Customers bolt their own servo motor to a linear axis through this part, which also encloses the coupling and passes on up to 9 N m. All positions are from the drive housing's rear face and the shaft's axis. The housing has a 42 H7 bore, with a bearing's outer ring 3 mm inside it, and four M4 threads on a 51 mm circle at 45 degrees. The coupling is 40 mm in diameter and lies from 6 to 56 mm behind the face; its clamp screws are 14.5 and 47.5 mm behind it, 13.5 mm to either side of the axis, and are tightened from below. The motor has a 60 mm pilot, four M5 screws on a 75 mm circle at 45 degrees, and a 14 x 30 mm shaft. The axis works indoors, and 400 are built a year.

Two centrings have to agree: the housing's bore and the motor's pilot. The flange is milled to 68 mm square from 70 mm square 6061-T6 bar. The corners of the square hold the M5 threads, with about 5 mm of metal between each thread and the pilot or the outside.

The length is 62 mm. The 60 H7 pilot is 5 mm deep, so its floor lies at 57 mm, 1 mm clear of the coupling. Inside, a 59 mm bore leaves side walls of 4.5 mm and a 5 mm floor. The M4 heads on that floor pass the coupling with 2 mm to spare. At 25.5 mm radius, 9 N m puts only 88 N on each of the four screws.

In front a spigot, 41.96 mm across and 2.85 mm long, centres the flange and stops 0.15 mm short of the bearing's ring. Two 10 mm holes in the underside let a hex key reach the clamp screws.

The part in build123d (millimetres):

```python
"""Motor flange."""

from math import cos, radians, sin
from build123d import *

PITCH = {2.5: 0.45, 3: 0.5, 4: 0.7, 5: 0.8, 6: 1, 12: 1, 14: 1}
CLEAR = {2.5: 2.9, 3: 3.4, 4: 4.5, 5: 5.5, 6: 6.6}
LEAD = 0.5  # lead-in of bores and spigots
EDGE = 0.6  # broken edges of the blocks
BEAM_D = 58
DIAGONALS = [(cos(radians(a)), sin(radians(a))) for a in (45, 135, 225, 315)]
FLANGE_CIRCLE = 51
FLANGE_SCREWS = [(x * FLANGE_CIRCLE / 2, z * FLANGE_CIRCLE / 2) for x, z in DIAGONALS]
SPIGOT_H, SPIGOT_BORE, SPIGOT_PLAY, END_PLAY = 3, 36, 0.04, 0.3
FLANGE_W, FLANGE_L = 68, 62
FLANGE_FLOOR, FLANGE_ROOM = 5, 59
PILOT_D, PILOT_L, MOTOR_CIRCLE = 60, 5, 75  # IEC 60072 flange 75, as on 70 mm servos and gearboxes: pilot 60 H7, four M5
MOTOR_SCREWS = [(x * MOTOR_CIRCLE / 2, z * MOTOR_CIRCLE / 2) for x, z in DIAGONALS]
MOTOR_THREAD, MOTOR_DRILLED = 10, 13
KEYHOLE_D = 10
BIG_BEARING = (20, 42, 12)  # 6004, sealed
SHAFT_D, SEAT_D = BIG_BEARING[:2]
COLLAR_L = 9
HUB_L = 17
HUB_GAP = 16
HUB_SCREW_X = 13.5
HUB_Y = BEAM_D - SPIGOT_H + COLLAR_L
COUPLING_L = 2 * HUB_L + HUB_GAP
KEYHOLES = [(HUB_SCREW_X, HUB_Y + HUB_L / 2 - BEAM_D), (-HUB_SCREW_X, HUB_Y + COUPLING_L - HUB_L / 2 - BEAM_D)]
FRONT = (0, -1, 0)
BACK = (0, 1, 0)
RIGHT = (1, 0, 0)
DOWN = (0, 0, -1)
HANGING = (Align.CENTER, Align.CENTER, Align.MAX)
STANDING = (Align.CENTER, Align.CENTER, Align.MIN)


def facing(way, point):
    """A place at the point whose Z looks the given way, and whose X is the product's where it can be."""
    return Plane(point, x_dir=BACK if way[0] else RIGHT, z_dir=way).location


def on_face(way, points):
    return Locations(*[facing(way, p) for p in points])


def profile(corners, plane=Plane.XY):
    """A sketch through corners (u, v) or (u, v, radius)."""
    with BuildSketch(plane) as sketch:
        with BuildLine():
            Polyline([c[:2] for c in corners], close=True)
        make_face()
        for radius in {c[2] for c in corners if len(c) > 2}:
            spots = [Vector(c[:2]) for c in corners if c[2:] == (radius,)]
            fillet([v for v in sketch.vertices() if any((Vector(v) - s).length < 1e-6 for s in spots)], radius)
    return sketch.sketch


def oblong(u0, u1, v0, v1, cut=0):
    """Corners of a rectangle, chamfered by cut."""
    if not cut:
        return [(u0, v0), (u1, v0), (u1, v1), (u0, v1)]
    return [(u0 + cut, v0), (u1 - cut, v0), (u1, v0 + cut), (u1, v1 - cut), (u1 - cut, v1), (u0 + cut, v1), (u0, v1 - cut), (u0, v0 + cut)]


def bore(d, depth, lead=0):
    Cylinder(d / 2, depth, align=HANGING, mode=Mode.SUBTRACT)
    if lead:
        Cone(d / 2, d / 2 + lead, lead, align=HANGING, mode=Mode.SUBTRACT)


def tapped(m, thread, drilled=0):
    bore(m, thread)
    if drilled:
        bore(m - PITCH[m], drilled)


SPIGOT_R, SPIGOT_L = (SEAT_D - SPIGOT_PLAY) / 2, SPIGOT_H - END_PLAY / 2


def spigot(way):
    """The ring that centres a cover in the housing's bore and locates a bearing's outer ring."""
    with on_face(way, [(0, 0, 0)]):
        Cylinder(SPIGOT_R, SPIGOT_L - LEAD, align=STANDING)
        with Locations((0, 0, SPIGOT_L - LEAD)):
            Cone(SPIGOT_R, SPIGOT_R - LEAD, LEAD, align=STANDING)


FLANGE_OUTLINE = oblong(-FLANGE_W / 2, FLANGE_W / 2, -FLANGE_W / 2, FLANGE_W / 2, EDGE)

with BuildPart() as flange:
    extrude(profile(FLANGE_OUTLINE, Plane.XZ), FLANGE_L, dir=BACK)
    for end in (0, -1):
        chamfer(flange.faces().sort_by(Axis.Y)[end].edges(), EDGE)
    spigot(FRONT)
    with on_face(BACK, [(0, FLANGE_L, 0)]):
        bore(SPIGOT_BORE, FLANGE_L + SPIGOT_L)
        bore(FLANGE_ROOM, FLANGE_L - FLANGE_FLOOR)
        bore(PILOT_D, PILOT_L, LEAD)
    with on_face(BACK, [(x, FLANGE_L, z) for x, z in MOTOR_SCREWS]):
        tapped(5, MOTOR_THREAD, MOTOR_DRILLED)
    with on_face(FRONT, [(x, 0, z) for x, z in FLANGE_SCREWS]):
        bore(CLEAR[4], FLANGE_FLOOR)
    with on_face(DOWN, [(x, y, -FLANGE_W / 2) for x, y in KEYHOLES]):
        bore(KEYHOLE_D, FLANGE_W / 2)  # for the key of the coupling's screws

result = flange.part
```
